A mobile disinfection robot has a thin sheet floor pan, and this piece stiffens one long edge of it and holds the hood's skirt. It lies on the pan, where a straight run of 485 mm is free between a mudguard and a cut corner. Measured from the middle of its length, the skirt's M4 screws arrive at ±85 and ±205 mm, 10 mm above the pan, from outside, and need firm threads. Two 20 mm high cross members butt against its inner side and are welded there. Take 290 N at mid-length, half the loaded machine's weight. Disinfectant gets everywhere; 40 are needed a year.

The piece must be stiff, weldable to a stainless pan, and cheap at its simplest. Square tube in 304, 20 × 20 × 1 mm, does that with one saw cut at each end. Its height matches the cross members, so all tops lie level.

At 470 mm it uses nearly the whole free run, and leaves room for a plastic plug with a 3 mm head in each end, 476 mm in all. The plugs are set in silicone, since disinfectant would otherwise run into the open tube and stay there. As a beam on its ends it sees 290 × 470/4 = 34 N m; with a section modulus of about 430 mm³ that is 80 MPa, even without help from the pan.

The four 6 mm holes, for blind rivet nuts, go through the outer wall only. They lie at half height, where bending stress is lowest, and the inner wall stays whole for the cross members. A 1 mm wall is within the grip of a blind rivet nut, which gives a full M4 thread that the wall alone could not.

CAD program (FreeCAD, mm):

```python
"""Rail, drawn on end: z runs along it from the middle of its length, and +x points to the hood's skirt."""

import FreeCAD as App
import Part
from FreeCAD import Vector

RIVET_HOLE = 6
TUBE = 20
RAIL_WALL = 1
TUBE_R = 2.5
RAIL_L = 470
RAIL_SCREWS = (-205, -85, 85, 205)


def drilled(piece, points, direction, d, depth):
    """Round holes into the piece, from the points along the direction."""
    return piece.cut([Part.makeCylinder(d / 2, depth, p, direction) for p in points])


def rounded_bar(width, r):
    bar = Part.makeBox(width, width, RAIL_L, Vector(-width / 2, -width / 2, -RAIL_L / 2))
    return bar.makeFillet(r, [e for e in bar.Edges if e.BoundBox.ZLength > RAIL_L / 2])


def box_tube(wall):
    return rounded_bar(TUBE, TUBE_R).cut(rounded_bar(TUBE - 2 * wall, TUBE_R - wall))


rail = box_tube(RAIL_WALL)
rail = drilled(rail, [Vector(0, 0, z) for z in RAIL_SCREWS], Vector(1, 0, 0), RIVET_HOLE, TUBE)

result = rail
Part.show(result)
```
